Twelve coils of a 400 V motor must be linked into three phases without their wires touching. Design the carrier for those links; 3,000 a year. The datum is the rim it rests on.
- Rim: 74.6 mm outside, 1.6 mm thick, with notches 4 mm wide and 2.5 mm deep at 15, 135 and 255 degrees.
- Coils lie every 30 degrees, number 0 at 0 degrees, between 24.7 and 34 mm from the axis, with their tops 1.5 mm below the datum. Their ends rise 2.5 mm to either side of each coil's middle.
- Series: 10-9-4-3, 11-0-5-6 and 8-7-2-1. The last ends of 3, 6 and 1 meet in a star.
- Links are 1.1 mm over their sleeves. Four splices, 3 mm across and 6 mm long, stand upright. Three of them feed leads that leave near 315 degrees.
- Temperature sensors, 2.4 × 5 × 2.5 mm, sit on coils 8, 9 and 11, centred 33.3 mm from the axis.
- A 44 mm rotor passes through at assembly.
- A brake begins 15 mm above the datum.

Each phase gets a circular track of its own, so links pass one another with a plastic wall between them. The tracks lie at radii 25.7, 28 and 30.3 mm. At 1.3 mm wide they take the 1.1 mm sleeved wire and leave walls of 1 mm. The star's track is at 33.4 mm, and the sensor leads use the free part of the circle near the same radius.

The ring is moulded in glass-filled, flame-retardant PBT, 3 mm thick with a 1.2 mm floor under the wires. Windows through the floor let the coil ends rise into their tracks and leave room for the sensors. Round pockets of 3.1 mm hold the splices upright, their tops about 7 mm above the datum and well clear of the brake.

The 46 mm bore passes the rotor with 1 mm all round. Three lugs, 3.8 mm wide and 2 mm long, hold the ring at one of three angles. It lies flat at only one of them, where the sensors, which stand 1 mm above the datum, enter their windows. Everything forms in a straight-pull mould.

The model, in CadQuery:

```python
"""Connection ring."""

import math
import cadquery as cq

SLOTS = 12
SLOT_PITCH = 360 / SLOTS
INSULATOR_D = 74.6
INSULATOR_RIM = 1.6
PHASES = {"W": (25.7, (8, 7, 2, 1), 313), "V": (28, (11, 12, 17, 18), 325), "U": (30.3, (10, 9, 4, 3), 305)}
STAR_R, STAR_TEETH = 33.4, (1, 3, 6)
CONNECTION_BORE = 46
CONNECTION_T = 3
CONNECTION_FLOOR = 1.2
TRACK_W = 1.3
WINDOW_REACH = 5
RIM_LUG_W = 3.8
RIM_LUG_L = 2
SPLICE_D = 3
THERMISTOR, THERMISTOR_R, THERMISTOR_TEETH = (2.4, 5, 2.5), 33.3, (8, 9, 11)  # one on each phase
SENSOR_TRACK_R, SENSOR_TRACK_W = 34, 2.4


def polar(radius, angle):
    return radius * math.cos(math.radians(angle)), radius * math.sin(math.radians(angle))


def turn_of(length, radius):
    """The angle that a length takes up round a circle."""
    return math.degrees(length / radius)


SPLICE_POINTS = [*[polar(radius, turn) for radius, _, turn in PHASES.values()], polar(STAR_R, STAR_TEETH[1] * SLOT_PITCH)]


def track_sketch(radius, width, turns, beyond=0, floor=0):
    """A curved slot that covers these angles, and a length beyond them at each end."""
    first, last = min(turns) - turn_of(beyond, radius), max(turns) + turn_of(beyond, radius)
    middle = (first + last) / 2
    inner, outer = radius - width / 2, radius + width / 2
    return (
        cq.Workplane("XY", origin=(0, 0, floor))
        .moveTo(*polar(outer, first))
        .threePointArc(polar(outer, middle), polar(outer, last))
        .tangentArcPoint(polar(inner, last), relative=False)
        .threePointArc(polar(inner, middle), polar(inner, first))
        .tangentArcPoint(polar(outer, first), relative=False)
        .close()
    )


rim = INSULATOR_D / 2
tracks = [*[(radius, teeth, [turn]) for radius, teeth, turn in PHASES.values()], (STAR_R, STAR_TEETH, [])]
ring = cq.Workplane("XY").circle(rim).circle(CONNECTION_BORE / 2).extrude(CONNECTION_T)

# tracks for the wires, and pockets for their splices
for radius, teeth, terminal in tracks:
    reach = turn_of(WINDOW_REACH, radius)  # each track runs on to the far ends of its windows
    turns = [min(teeth) * SLOT_PITCH - reach, max(teeth) * SLOT_PITCH + reach, *terminal]
    ring = ring.cut(track_sketch(radius, TRACK_W, turns, floor=CONNECTION_FLOOR).extrude(CONNECTION_T))
sensor_turns = [tooth * SLOT_PITCH for tooth in THERMISTOR_TEETH]
ring = ring.cut(
    track_sketch(SENSOR_TRACK_R, SENSOR_TRACK_W, sensor_turns, floor=CONNECTION_FLOOR).extrude(CONNECTION_T)
)
ring = ring.cut(
    cq.Workplane("XY", origin=(0, 0, CONNECTION_FLOOR))
    .pushPoints(SPLICE_POINTS)
    .circle((SPLICE_D + 0.1) / 2)
    .extrude(CONNECTION_T)
)

# windows over the coils' ends and the thermistors
windows = cq.Workplane("XY")
for radius, teeth, _ in tracks:
    for tooth in teeth:
        windows = windows.add(
            track_sketch(radius, TRACK_W, [tooth * SLOT_PITCH], WINDOW_REACH).extrude(CONNECTION_FLOOR)
        )
for tooth in THERMISTOR_TEETH:
    windows = windows.add(
        track_sketch(THERMISTOR_R + 0.4, THERMISTOR[0] + 1, [tooth * SLOT_PITCH], WINDOW_REACH - 1).extrude(CONNECTION_T)
    )
ring = ring.cut(windows)

# lugs
lugs = (
    cq.Workplane("XY")
    .polarArray(rim - INSULATOR_RIM / 2 - 0.1, SLOT_PITCH / 2, 360, 3)
    .rect(INSULATOR_RIM - 0.2, RIM_LUG_W)
    .extrude(-RIM_LUG_L)
)

result = ring.union(lugs)
```
